- Four of these hold a light equipment platform above the body of a hobby quadcopter.
- The two faces that each post separates are 30 mm apart and parallel.
- At both ends an M3 × 6 screw comes through a 1.6 mm sheet with a 3.3 mm hole, so 4.4 mm of screw enters the post.
- The platform carries 4 N, shared by the four, plus knocks when the craft tips over.
- The builder fits them at home and must be able to stop them turning while the screws are tightened.
- Light weight matters. The craft is used outdoors on damp ground.
- Yearly need: 6,000.

About 1 N per post decides nothing; the two threads and the need to hold the post do. Hexagon bar in 6061-T6, 5 mm across flats, gives a spanner its grip and leaves 1 mm of wall outside the M3 thread. It is turned and tapped from both ends, then anodised against damp.

Each thread is 5.5 mm deep in a 7 mm drilling, so the 4.4 mm of screw never bottoms. The hexagon is kept for 7 mm at each end, exactly as deep as the drilling. Between the ends the post is turned down to a solid 4.5 mm waist, which saves a little weight without thinning the wall round a thread.

The length is 30 mm, face to face.

CAD program (build123d, mm):

```python
"""Deck post."""

from math import cos, radians
from build123d import *

M3 = 3
M3_CORE = 2.5
DECK_POST = 30
POST_AF, POST_HEX, POST_WAIST = 5, 7, 4.5
POST_THREAD, POST_DRILL = 5.5, 7
length = DECK_POST

corner, waist = POST_AF / 2 / cos(radians(30)), POST_WAIST / 2
with BuildPart() as piece:
    with BuildSketch():
        RegularPolygon(corner, 6)
    extrude(amount=length)
    with BuildSketch(Plane.XZ):
        Polygon((corner, POST_HEX), (corner, length - POST_HEX), (waist, length - POST_HEX), (waist, POST_HEX), align=None)
    revolve(axis=Axis.Z, mode=Mode.SUBTRACT)
    with Locations(Plane.XY.offset(length), Plane.YX):
        CounterBoreHole(M3_CORE / 2, M3 / 2, POST_THREAD, POST_DRILL)

result = piece.part
```
